People will carry a bait boat by one handle on top of its deck, often with wet or gloved hands and with the hopper full. Loaded, the boat weighs 5 kg; allow three times that for a jerk, so 150 N, anywhere along the grip.

The handle lies across the boat. It is fixed from below the deck by two M4 screws at 128 mm centres, which reach 8 mm above the deck's surface. The surface is flat there. Switch bezels begin 77 mm either side of the middle, and the hatch begins 19 mm ahead of the screws' line. The top may stand 45 mm above the deck at most.

Rain, sun and lake water; no sharp edges. 300 a year.

A jerk of 150 N at mid-span is the case to size for. Treated as a simple beam over 128 mm, the grip sees 4.8 N m. A flat bar 16 x 6 mm has a section modulus of 96 mm³, so the stress is 50 MPa, far below what aged 6063 stands.

One bent bar makes grip and legs without joints. It is bent soft, with 15 mm radii at mid-thickness, then aged to T6 and given a satin finish. The 16 mm width lies flat in the hand, and the bar's edges are rounded to 1.5 mm.

The top is 34 mm above the deck, which leaves 28 mm for gloved fingers. Over the legs it measures 134 mm, clear of the switches.

Each foot is tapped M4 for 10 mm, so the screws don't bottom. In a 6 mm bar that leaves only 1 mm of metal at each side of the thread. It is enough for a straight pull, at worst 150 N over one leg, but it is the handle's weak spot against a knock.

The part in FreeCAD (millimetres):

```python
"""Handle."""

import FreeCAD as App
import Part
from FreeCAD import Vector

HANDLE_CENTRES = 128
HANDLE_HEIGHT = 31
HANDLE_R = 15
HANDLE_THICK, HANDLE_WIDE, HANDLE_EDGE, HANDLE_TAP = 6, 16, 1.5, 10
SIDES = (1, -1)

half = HANDLE_CENTRES / 2


def arch(grow):
    """Solid block under the handle's centre line grown by an offset, top corners rounded."""
    x, z = half + grow, HANDLE_HEIGHT + grow
    block = Part.makeBox(2 * x, HANDLE_WIDE, z, Vector(-x, -HANDLE_WIDE / 2, 0))
    corners = [
        e for e in block.Edges
        if abs(e.CenterOfMass.z - z) < 1e-4 and abs(e.CenterOfMass.y) < 1e-4
    ]
    return block.makeFillet(HANDLE_R + grow, corners)


part = arch(HANDLE_THICK / 2).cut(arch(-HANDLE_THICK / 2))

# Round the long edges, leaving the feet sharp
long_edges = [
    e for e in part.Edges
    if abs(abs(e.CenterOfMass.y) - HANDLE_WIDE / 2) < 1e-4 and e.CenterOfMass.z > 1e-4
]
part = part.makeFillet(HANDLE_EDGE, long_edges)

for side in SIDES:
    foot = Vector(side * half, 0, 0)
    hole = Part.makeCylinder(3.3 / 2, HANDLE_TAP + 3, foot)  # M4
    bore = Part.makeCylinder(2, HANDLE_TAP, foot)
    part = part.cut(hole.fuse(bore))

result = part.removeSplitter()
Part.show(result)
```
